Between a bushing's front bracket and its rear disc we need a piece that fills the stand's slot, sets the gap for the lips and stiffens the bracket. Use the body bolt's axis as datum, with up towards the slot's mouth.

The slot is 30 mm wide, with lips up to 3 mm thick. An M8 bolt passes through on the axis. Two 8 mm pins, 12 mm above and below it, bring 81 N m that must go into the slot's sides.

In front lies a stainless bracket, 61 mm wide and 1.9 mm thick. Two pressed darts, 12.5 mm either side of centre, keep its plate level up to 46.5 mm above the axis. A clamp foot, 15 mm over its corners, moves through a point 53 mm up.

The disc bears on the lips 27 mm up; the clamp pushes the bracket forward with 1.2 kN, at a lever of 27 mm from there. The slot's bottom carries about 210 N through this piece.

Lips of 3 mm must slide in freely, so I take 4.76 mm stock plate, which leaves 1.76 mm. A width of 28 mm leaves 1 mm each side in the slot. The long straight sides pass the plug's torque to the slot, and a round nose 20 mm below the axis rests on its bottom.

The clamp makes 1,200 × 27 = 32.4 N m where the disc bears. This plate alone would see 306 MPa, too much for 304. Welded to the bracket, the two act as one section of about 248 mm³, and the stress falls to 131 MPa.

So the plate runs up to 46 mm above the axis, under both darts. A 9.5 mm radius cut into that end clears the foot and leaves a tine under each dart for the weld.

It is laser cut from 304. The pin holes are 8.1 mm, drilled through bracket and spacer together after welding, because welding would shift holes made earlier.

CAD program (FreeCAD, mm):

```python
"""Spacer, with the body bolt's axis as Z; up, towards the slot's mouth, is -Y."""

import FreeCAD as App
import Part
from FreeCAD import Vector

BOLT_HOLE = 9
PIN_HOLE = 8.1
PIN_PITCH = 24
SPACER_T = 4.76  # nearest stock plate that leaves the lips room
SPACER_W, SPACER_NOSE, SPACER_END = 28, 20, 46  # the bracket's backbone: its forked end carries the darts
FORK_AT, FORK_R = 53, 9.5  # room for the foot
PINS = [Vector(0, -PIN_PITCH / 2, 0), Vector(0, PIN_PITCH / 2, 0)]  # pass the plug's torque from the bushing to the spacer

r = SPACER_W / 2
nose_y = SPACER_NOSE - r
right, left = Vector(r, nose_y, 0), Vector(-r, nose_y, 0)
nose = Part.Arc(right, Vector(0, SPACER_NOSE, 0), left).toShape()
sides = Part.makePolygon([left, Vector(-r, -SPACER_END, 0), Vector(r, -SPACER_END, 0), right])
spacer = Part.Face(Part.Wire([nose] + sides.Edges)).extrude(Vector(0, 0, SPACER_T))

holes = [
    Part.makeCylinder(FORK_R, SPACER_T, Vector(0, -FORK_AT, 0)),
    Part.makeCylinder(BOLT_HOLE / 2, SPACER_T),
]
holes += [Part.makeCylinder(PIN_HOLE / 2, SPACER_T, pin) for pin in PINS]
spacer = spacer.cut(holes)

result = spacer
Part.show(result)
```
